A dummy racing car's removable nose is carried by the front end of a welded steel subframe. This part closes the subframe there and joins it to the body.

Heights are from the deck, widths from the car's middle.

- The body shell, 5 mm thick, ends on its rear face. The shell's outline is a rounded shape about 335 mm wide, from 114 to 531 mm high. The nose continues it to within 6 mm, and its rear edge is rounded.
- Two lower rails, 50 × 20, end on it at ±45 with tops at 152. Two upper rails, 30 × 30, end at ±60, from 366 to 396.
- Four steel lugs, 24 × 8 in section, point forward from it just inside the nose's flanks at heights 235 and 415.
- The nose with its wing pulls down with 200 N, 400 mm ahead.
- 12 a year, for indoor use.

Rails and lugs are steel and have to be welded on, so the part is a 3 mm S235 plate, laser-cut to the shell's own outline. Shell and plate then meet without a step. To the nose a step remains: at the car's middle, plate and shell stand 6 mm proud of it underneath and 4 mm on top.

The nose's 80 N·m acts on two rows of lugs 180 mm apart: 0.22 kN pulls or pushes on each lug. Every lug is set in its own slot, 24.3 × 8.5 mm, turned to follow the flank. The slot sets the lug's place, but in a plate of 3 mm it lets the lug lean by several millimetres at its tip, so a jig has to hold all four in line for welding. They are welded from behind, where the bead does not get in the nose's way. It has to be ground flush there, as the shell's edge sits only about 1 mm outside the slots.

Between the rails, where nothing is attached, a window of 170 × 145 mm with 30 mm corners takes out about 0.6 kg. How far the plate flexes beside the lower lugs is to be tested with the nose on.

The part in FreeCAD (millimetres):

```python
"""Nose bulkhead."""

import FreeCAD as App
import Part
from FreeCAD import Vector

GLUE_LINE = 0.08
TUB_ROWS = ((60, -10, 14, 120, 22, 275, 40, 335, 150, 342, 330, 338, 500, 310, 558, 250, 568, 222, 605, 120, 680, -10, 700),
            (300, -10, 52, 110, 60, 245, 76, 300, 170, 308, 330, 305, 500, 290, 556, 245, 566, 218, 603, 115, 675, -10, 695),
            (480, -10, 86, 100, 92, 220, 106, 268, 180, 276, 335, 272, 495, 256, 550, 205, 564, 160, 590, 85, 635, -10, 650),
            (660, -10, 99, 90, 104, 200, 115, 244, 175, 250, 340, 246, 492, 230, 546, 175, 561, 115, 570, 55, 577, -10, 581),
            (900, -10, 102, 80, 106, 184, 116, 220, 165, 226, 340, 222, 490, 206, 543, 152, 558, 100, 567, 50, 573, -10, 577),
            (1230, -10, 104, 75, 108, 176, 116, 204, 155, 208, 340, 204, 485, 190, 538, 138, 553, 90, 561, 45, 566, -10, 570),
            (1765, -10, 114, 65, 118, 140, 126, 164, 165, 168, 330, 164, 455, 150, 503, 110, 516, 72, 523, 36, 527, -10, 531))
NOSE_ROWS = ((1753, 0, 120, 65, 120, 138, 120, 163, 165, 167, 330, 162, 458, 146, 508, 70, 526, 0, 528),
             (1980, 0, 138, 60, 138, 125, 138, 146, 175, 149, 300, 145, 410, 128, 456, 60, 472, 0, 474),
             (2260, 0, 138, 52, 138, 106, 138, 124, 168, 126, 250, 122, 322, 106, 358, 50, 370, 0, 372),
             (2440, 0, 138, 42, 138, 86, 138, 101, 162, 103, 210, 99, 256, 84, 281, 40, 290, 0, 291),
             (2520, 0, 156, 28, 156, 54, 156, 66, 170, 68, 192, 65, 212, 53, 226, 26, 230, 0, 231))
NOSE_X = 1750
BULKHEAD_T = 3
FLOOR_T = 12
NOSE_T = 4
NOSE_LUG = (24, 8)
NOSE_SCREW_X = 1790
NOSE_SCREWS_Z = (235, 415)
BULKHEAD_WINDOW = (-85, 85, 190, 335, 30)  # from and to across the car, from and to upward, corner radius


def window(corners, radius=0):
    """The prism to cut for a window through corners (x, y)."""
    points = [Vector(x, y, -50) for x, y in corners]
    prism = Part.Face(Part.makePolygon(points + points[:1])).extrude(Vector(0, 0, 100))
    if radius:
        prism = prism.makeFillet(radius, [e for e in prism.Edges if e.BoundBox.ZLength > 1])
    return prism


def oblong(x0, x1, y0, y1):
    return [(x0, y0), (x1, y0), (x1, y1), (x0, y1)]


def between(rows, x):
    """The corners of the section at x, as y + iz, on curves that pass through the rows and never overshoot them."""
    k = min(max(sum(row[0] <= x for row in rows) - 1, 0), len(rows) - 2)
    rate = lambda i, j: (rows[i + 1][j] - rows[i][j]) / (rows[i + 1][0] - rows[i][0])

    def slope(i, j):
        p, q = rate(max(i - 1, 0), j), rate(min(i, len(rows) - 2), j)
        return 2 * p * q / (p + q) if p * q > 0 else 0

    h = rows[k + 1][0] - rows[k][0]
    t = (x - rows[k][0]) / h
    v = [(1 + 2 * t) * (1 - t) ** 2 * rows[k][j] + t * t * (3 - 2 * t) * rows[k + 1][j] + t * (1 - t) * h * ((1 - t) * slope(k, j) - t * slope(k + 1, j)) for j in range(1, len(rows[0]))]
    return [complex(y, z) for y, z in zip(v[::2], v[1::2])]


def rounded(corners, s, closed):
    """A point of the B-spline in these corners; closed: it runs on into its mirror image."""
    ends = [-corners[i].conjugate() if closed else 2 * corners[j] - corners[i] for i, j in ((1, 0), (-2, -1))]
    k = min(max(int(s), 0), len(corners) - 2)
    t = s - k
    weights = ((1 - t) ** 3, 3 * t ** 3 - 6 * t * t + 4, 1 + 3 * t + 3 * t * t - 3 * t ** 3, t ** 3)
    return sum(w * c for w, c in zip(weights, [ends[0], *corners, ends[1]][k:])) / 6


def section_at(rows, x, closed=False):
    """Points of the left half of a section, from below."""
    here = between(rows, x)
    points = [rounded(here, k / 3, closed) for k in range(3 * len(here) - 2)]
    return [Vector(x, p.real, p.imag) for p in points]


def curve(points):
    spline = Part.BSplineCurve()
    spline.interpolate(Points=points, Parameters=[float(i) for i in range(len(points))])
    return spline


def section_face(rows, x):
    """What the left half of a section encloses, as (y, z) in the flat; it reaches past the middle."""
    points = [Vector(p.y, p.z, 0) for p in section_at(rows, x)]
    corner = Vector(-20, points[0].y, 0)
    return Part.Face(Part.Wire([curve(points).toShape(),
                                Part.LineSegment(points[-1], corner).toShape(),
                                Part.LineSegment(corner, points[0]).toShape()]))


def on_nose(side, z, wall):
    """A place on the nose's flank, so deep under its outside, with its z outward and its x forward."""
    def at(x, up):
        line = curve(section_at(NOSE_ROWS, x, True))
        low, high = line.FirstParameter, line.LastParameter
        while high - low > 1e-7:
            half = (low + high) / 2
            low, high = (half, high) if line.value(half).z < up else (low, half)
        return Vector(x, side * line.value(low).y, up)

    here, ahead, above = (at(NOSE_SCREW_X + u, z + v) for u, v in ((0, 0), (1, 0), (0, 1)))
    forward = ahead - here
    outward = (above - here).cross(forward) * side
    turn = App.Rotation(forward, outward.cross(forward), outward, "ZXY")
    return App.Placement(here, turn) * App.Placement(Vector(0, 0, -wall), App.Rotation())


NOSE_LUGS = [on_nose(side, z, NOSE_T + 2 * GLUE_LINE + NOSE_LUG[1]) for side in (-1, 1) for z in NOSE_SCREWS_Z]
NOSE_LUG_L = NOSE_SCREW_X - NOSE_X


def end_plate(rows, x, thickness):
    """Closes both halves of the skin; it lies flat, with y along x and z along y."""
    half = section_face(rows, x).extrude(Vector(0, 0, thickness))
    half = half.common(Part.makeBox(1000, 1100 - FLOOR_T, 100, Vector(0, FLOOR_T, -50)))
    return half.fuse(half.mirror(Vector(0, 0, 0), Vector(1, 0, 0))).removeSplitter()


part = end_plate(TUB_ROWS, NOSE_X, BULKHEAD_T)
part = part.cut(window(oblong(*BULKHEAD_WINDOW[:4]), BULKHEAD_WINDOW[4]))
for lug in NOSE_LUGS:  # each lug is set in a slot, and welded from behind
    corners = oblong(-NOSE_LUG[0] / 2 - 0.15, NOSE_LUG[0] / 2 + 0.15, -0.25, NOSE_LUG[1] + 0.25)
    places = [lug.multVec(Vector(BULKHEAD_T / 2 - NOSE_LUG_L, u, v)) for u, v in corners]
    part = part.cut(window([(p.y, p.z) for p in places]))

result = part.removeSplitter()
Part.show(result)
```
